Between a cable socket and the housing of a gauge head there is an open ring that collects dust and looks unfinished. Close it with one part.

Datum is the top of a steel bush, 25.2 mm across, with an M18 x 1 thread in its middle. Round the bush stands the housing's plastic wall, 25.5 mm inside and 28.5 mm outside. It ends 0.4 mm below the datum and needs that gap to grow when the head is baked at 250 °C. The socket's 18 mm neck passes through your part into the bush, and its 22 mm collar clamps down from above. The thread and this joint earth the socket's shell. A magnet with a 29 mm bore is slid over the head by hand.

Room above the bush is limited to 2 mm, so that the socket's thread, which starts 3 mm under the collar, keeps its full 6 mm of grip. 500 a year.

The earth bond crosses this joint, so the washer must be metal. I take 304, which stays bright in air after bakes, turn it from bar, part it off and face it.

Its outside is 28.5 mm, flush with the housing: it covers the plastic wall completely and still passes the magnet's 29 mm bore. It rests only on the bush, so the 0.4 mm gap over the plastic stays open for growth. The bore is 18.2 mm, and the socket's 18 mm neck centres it.

With a thickness of 1.2 mm it spans the 1.65 mm from bush to rim without bending, and costs the socket no thread, as the neck's first 3 mm have none. The upper outer edge has a 0.6 mm radius, so that neither fingers nor the magnet's bore catch on it. The upper edge of the bore has a 0.3 mm chamfer.

The part in build123d (millimetres):

```python
"""Cover washer."""

from build123d import *

PLAY = 0.1  # on each side of the neck, added to the bore
EDGE = 0.3  # edge break
COLLAR_D = 28.5
COVER_T = 1.2
COVER_R = 0.6
THREAD_D = 18


def half_section(*corners):
    """The sketch of a turned piece, from its corners: (diameter, z) or (diameter, z, chamfer)."""
    with BuildSketch(Plane.XZ) as sketch:
        Polygon(*[(d / 2, z) for d, z, *_ in corners], align=None)
        for d, z, size in (corner for corner in corners if len(corner) == 3):
            chamfer(sketch.vertices().sort_by_distance((d / 2, z))[0], size)
    return sketch.sketch


with BuildPart() as washer:
    revolve(half_section((THREAD_D + 2 * PLAY, 0), (COLLAR_D, 0), (COLLAR_D, COVER_T),
                         (THREAD_D + 2 * PLAY, COVER_T, EDGE)), Axis.Z)
    fillet(washer.faces().sort_by(Axis.Z)[-1].outer_wire().edges(), COVER_R)

result = washer.part
```
